Each gear case of a powered leg has a round opening over the end of its motor shaft. A cap is needed to close it. Heights are from the case's outer face.
- Opening: 42 mm bore through a 4.5 mm aluminium wall, with a 0.4 mm lead-in on the outside.
- Inside, a bearing bridge reaches 18.1 mm from the opening's axis and 0.3 mm above the outer face. It may sit up to 1 mm off centre in either direction, depending on belt tension. The cap must not touch it.
- Trousers slide over the cap: no sharp edges, and no more than 4 mm proud.
- It must keep dust and fingers out, and stay in place through the shocks of walking.
- Quantity: 20 a year.

Nothing loads this cap but cloth and knocks, so the room inside decides its shape. It is turned from 7075 and pressed in, which needs no screws in a wall only 4.5 mm thick.

The spigot is 42.09 mm across and as deep as the wall. If the spigot took all of the 0.09 mm interference, it would be squeezed by 0.2%, or about 150 MPa, and would stay elastic.

The hollow is 39 mm across. The bridge reaches 19.1 mm when fully off centre, which leaves 0.4 mm. The hollow's floor lies 1 mm above the case's face, 0.7 mm clear of the bridge, and the crown over it is 1.5 mm thick.

A 46 mm rim covers the bore's lead-in and stops the cap at its depth. The crown stands 2.5 mm proud, with a bevelled edge for the cloth.

The model, in build123d:

```python
"""Motor cap."""

from build123d import *

DECK = 4.5
LEAD_IN = 0.4
CAP_D, CAP_SPIGOT = 46, 42


def spot(point, z=0, turn=0):
    return Pos(point[0], point[1], z) * Rot(0, 0, turn)


def disc(point, d):
    return Face(Wire.make_circle(d / 2)).moved(spot(point))


def pad(sketch, z0, z1, mode=Mode.ADD, on=Plane.XY):
    """Extrudes one sketch or several between two heights."""
    faces = [f for s in (sketch if isinstance(sketch, list) else [sketch]) for f in s.faces()]
    extrude([f.moved(on.location * Pos(0, 0, min(z0, z1))) for f in faces], amount=abs(z1 - z0), dir=on.z_dir, mode=mode)


def pocket(sketch, z0, z1, on=Plane.XY):
    pad(sketch, z0, z1, Mode.SUBTRACT, on)


def holes(points, d, z0, z1, on=Plane.XY):
    pocket([disc(p, d) for p in points], z0, z1, on)


def spin(section, mode=Mode.ADD, at=Location()):
    """Revolves a half section of (radius, z)."""
    revolve(Face(Wire.make_polygon([(r, 0, z) for r, z in section])).moved(at), Axis.Z.located(at), mode=mode)


def stepped(top, steps):
    """The outside of a shaft from its top down, through (diameter, lower end), with both ends chamfered."""
    points, z = [], top
    for d, end in steps:
        points += [(d / 2, z), (d / 2, end)]
        z = end
    (r0, _), (r1, _) = points[0], points[-1]
    return [(r0 - LEAD_IN, top), (r0, top - LEAD_IN), *points[1:-1], (r1, z + LEAD_IN), (r1 - LEAD_IN, z)]


def solid(outside):
    return [(0, outside[0][1]), *outside, (0, outside[-1][1])]


CAP_PRESS = 0.09
MOTOR_CAP = [(CAP_D / 2 - 1.5, 2.5), (CAP_D / 2, 1.2), (CAP_D / 2, 0), *stepped(1, [(CAP_D, 0), (CAP_SPIGOT + CAP_PRESS, -DECK)])[3:]]
CAP_HOLLOW = (CAP_SPIGOT - 3, 1)  # diameter, floor

with BuildPart() as part:
    spin(solid(MOTOR_CAP))
    holes([(0, 0)], CAP_HOLLOW[0], -DECK, CAP_HOLLOW[1])

result = part.part
```
